We need a fitting that joins a suction hose to a flat aluminium face, vacuum tight at 80 kPa and easy to take apart for cleaning.

Datum: the face and the port's axis. The port is 25 or 30 mm across. Round it are four M4 threads on a 50 mm circle, and the face is smooth and flat out to at least 42 mm diameter. The hose is soft clear PVC with 32 mm bore (±0.5), 1.5 mm wall and a helical rib of 9 mm pitch. It is held by a worm clamp 13 mm wide whose wire presses between the ribs.

Up to 1,000 l/min of room air passes, so don't choke it below 25 mm. The hose leaves in a bend, and is pulled off and pushed on by hand. Flange no larger than 65 mm. Make it for wiping with alcohol. Eighty a year.

The hose has to grip a plain neck even when its bore is at the top of its tolerance. A 32.8 mm neck stretches a 32 mm hose by 2.5%, and still stretches a 32.5 mm one by 0.9%. The neck stands 50 mm above the flange, so the clamp sits well behind the end. Its nose is rounded to 1.5 mm so that the soft wall slides on uncut.

The bore is 28 mm, which leaves a 2.4 mm wall and keeps the spigot from being the narrowest place. It is turned from 304 bar and passivated; the bolt holes and groove are milled.

The flange is 60 mm across and 6 mm thick, with a 4 mm fillet at the neck. A groove 1.5 mm deep and 2.6 mm wide, on a 36 mm inner wall, squeezes a 2 mm O-ring by 25% when the flange meets the face. Vacuum draws the ring against that inner wall.

The part in build123d (millimetres):

```python
"""Hose spigot."""

from build123d import *

CLEAR = {3: 3.4, 4: 4.5, 5: 5.5, 6: 6.6}
FLANGE_D = 60
EDGE = 0.5
SPIGOT_D, SPIGOT_BORE, SPIGOT_L, SPIGOT_T, SPIGOT_R, NOSE_R = 32.8, 28, 56, 6, 4, 1.5  # the hose is stretched over the neck
GROOVE_W = 2.6
GROOVE_DEPTH = 1.5
PORT_RING = 36
BOLT_CIRCLE = 50


def ring(d, count, start=0):
    return [(p.position.X, p.position.Y) for p in PolarLocations(d / 2, count, start).local_locations]


BOLTS = ring(BOLT_CIRCLE, 4, 45)


def seal_groove(bore):
    """Vacuum draws the O-ring inward, so it sits on the groove's inner wall."""
    with BuildPart() as groove:
        with BuildSketch():
            Circle(bore / 2 + GROOVE_W)
            Circle(bore / 2, mode=Mode.SUBTRACT)
        extrude(amount=GROOVE_DEPTH)
    return groove.part


groove = seal_groove(PORT_RING)
bore, neck, rim = SPIGOT_BORE / 2, SPIGOT_D / 2, FLANGE_D / 2
with BuildPart() as spigot:
    with BuildSketch(Plane.XZ) as section:
        Polygon((bore, 0), (rim, 0), (rim, SPIGOT_T), (neck, SPIGOT_T), (neck, SPIGOT_L), (bore, SPIGOT_L), align=None)
        fillet(section.vertices().sort_by_distance((neck, SPIGOT_T, 0))[0], SPIGOT_R)
        fillet(section.vertices().sort_by_distance((neck, SPIGOT_L, 0))[0], NOSE_R)
        chamfer(section.vertices().group_by(Axis.X)[-1], EDGE)
    revolve(axis=Axis.Z)
    add(groove, mode=Mode.SUBTRACT)
    with Locations(*BOLTS):
        Hole(CLEAR[4] / 2)

result = spigot.part
```
